- Shaft of a brushless motor with a brake on its tail and a reducer on its nose: 3,300 rpm, 3.2 N m lasting, 7 N m peak; the brake holds 4 N m.
- Datum: the tail end.
- An encoder magnet, 6 x 2.5, magnetised across its diameter, sits flush in that end; a sensor reads its field.
- Brake hub: bore 14, from 20.5 to 38.5, key 5 x 5 x 16; it must not creep along.
- Bearings: 6002 at 48.5 to 57.5, 6003 at 103 to 113.
- Magnet ring: bore 51, from 62 to 98, bonded on; air gap 0.6 to the stator.
- Reducer input: bore 14, 19 deep from 116.5, key 5 x 5 x 16.
- 96 a year.

Torque is small: 7 N m on the 11 mm that a keyway leaves of the 14 mm ends gives 27 MPa. So the encoder picks the material. Stainless 303 is practically non-magnetic and does not short the small magnet's field, and it turns well.

The shaft is turned from both ends, 134.5 long. Both bearing seats, 15.01 and 17.01, are then ground in one holding, since any offset between them would eat into the 0.6 air gap.

The magnet ring slides over a 50.95 drum, with 0.05 for the bond, against a 54 mm collar that sets its place. The drum ends 4 short of the ring's far end. The brake hub rests against the step to the 15 mm seat, and a circlip groove, 13.4 across, holds its other side with 0.2 of play. Both keyways are 3 deep and lie in one line, so the mill cuts them without turning the shaft.

The model, in OpenSCAD:

```openscad
// Rotor shaft.

$fn = 96;

HOUSING_X = 210;
SLIDE_FIT = 0.03;
PRESS_FIT = 0.02;
KEY_W = 5;
KEY_H = 5;
KEY_L = 16;
KEY_SHAFT = 3;
INPUT_KEY_X = 138.5;
BRAKE_KEY_X = 43;
REDUCER_L = 88;
REDUCER_X = HOUSING_X - REDUCER_L;
MOTOR_L = 56;
MOTOR_WALL = 5.5;
MOTOR_X = REDUCER_X - MOTOR_L;
STACK = 32;
MAGNET_BORE = 51;
MAGNET_OVER = 2;
STACK_X = 77.5;  // inboard face of the stack
BOND = 0.05;  // play of a bonded seat
FRONT_BORE = 17;  // 6003
REAR_BORE = 15;  // 6002
REAR_W = 9;
REAR_X = 62;
SHIELD_T = 8;
HUB_PLAY = 0.2;
SHIELD_X = MOTOR_X - SHIELD_T;
ROTOR_END_D = 14;
ROTOR_TAIL_D = 12;
ROTOR_X = 13.5;
ROTOR_END = 148;
CLIP_GROOVE_D = 13.4;  // DIN 471 for 14
CLIP_GROOVE_W = 1.1;
MAGNET_D = 6;
MAGNET_T = 2.5;
BRAKE_FLANGE = 6;
BRAKE_HUB_L = 18;
EDGE = 0.5;  // lead-in chamfers

SUN_X = ROTOR_END - 18;
STACK_END = STACK_X + STACK;
WALL_X = REDUCER_X - MOTOR_WALL;
BOSS_X = REAR_X + REAR_W;
BRAKE_HUB_X = SHIELD_X - BRAKE_FLANGE;
CLIP_X = BRAKE_HUB_X - BRAKE_HUB_L - HUB_PLAY;
KEYED_D = ROTOR_END_D - SLIDE_FIT;
MAGNETS_X = STACK_X - MAGNET_OVER;
MAGNETS_END = STACK_END + MAGNET_OVER;
REAR_SEAT_D = REAR_BORE + PRESS_FIT / 2;
FRONT_SEAT_D = FRONT_BORE + PRESS_FIT / 2;

// Distances from the middle of the vehicle that the motor drives; the shaft's tail end lies at ROTOR_X.
ROTOR_SHAFT = [
    [0, ROTOR_X + MAGNET_T],
    [MAGNET_D + BOND, ROTOR_X + MAGNET_T],
    [MAGNET_D + BOND, ROTOR_X],
    [ROTOR_TAIL_D, ROTOR_X, EDGE],
    [ROTOR_TAIL_D, CLIP_X - 3.5],
    [KEYED_D, CLIP_X - 3.5, EDGE],
    [KEYED_D, CLIP_X - CLIP_GROOVE_W],
    [CLIP_GROOVE_D, CLIP_X - CLIP_GROOVE_W],
    [CLIP_GROOVE_D, CLIP_X],
    [KEYED_D, CLIP_X],
    [KEYED_D, BRAKE_HUB_X],
    [REAR_SEAT_D, BRAKE_HUB_X],
    [REAR_SEAT_D, BOSS_X],
    [REAR_BORE + 4, BOSS_X],
    [REAR_BORE + 4, MAGNETS_X - 2],
    [MAGNET_BORE + 3, MAGNETS_X - 2],
    [MAGNET_BORE + 3, MAGNETS_X],
    [MAGNET_BORE - BOND, MAGNETS_X],
    [MAGNET_BORE - BOND, MAGNETS_END - 4, EDGE],
    [FRONT_BORE + 4, MAGNETS_END - 4],
    [FRONT_BORE + 4, WALL_X],
    [FRONT_SEAT_D, WALL_X],
    [FRONT_SEAT_D, SUN_X - 2, EDGE],
    [KEYED_D, SUN_X - 2],
    [KEYED_D, ROTOR_END, EDGE],
    [0, ROTOR_END]
];

function plain(p) = [p[0] / 2, p[1]];
function toward(at, q, d) = at + (q - at) / norm(q - at) * d;

// Each corner, given as [diameter, z] or [diameter, z, chamfer], as its one or two points of radius and z.
function broken_corners(points) = let (n = len(points)) [
    for (i = [0 : n - 1])
        let (
            p = points[i],
            at = plain(p),
            before = plain(points[(i + n - 1) % n]),
            after = plain(points[(i + 1) % n])
        )
        each len(p) > 2 ? [toward(at, before, p[2]), toward(at, after, p[2])] : [at]
];

// A closed keyway on +x, the key's length along the shaft.
module keyway(d, x) {
    translate([d / 2 - KEY_SHAFT, 0, x])
        rotate([0, 90, 0])
            linear_extrude(height = KEY_H)
                hull()
                    for (side = [-1, 1])
                        translate([side * (KEY_L - KEY_W) / 2, 0])
                            circle(d = KEY_W);
}

translate([0, 0, -ROTOR_X])
    difference() {
        rotate_extrude()
            polygon(broken_corners(ROTOR_SHAFT));
        for (x = [INPUT_KEY_X, BRAKE_KEY_X])
            keyway(ROTOR_END_D, x);
    }
```
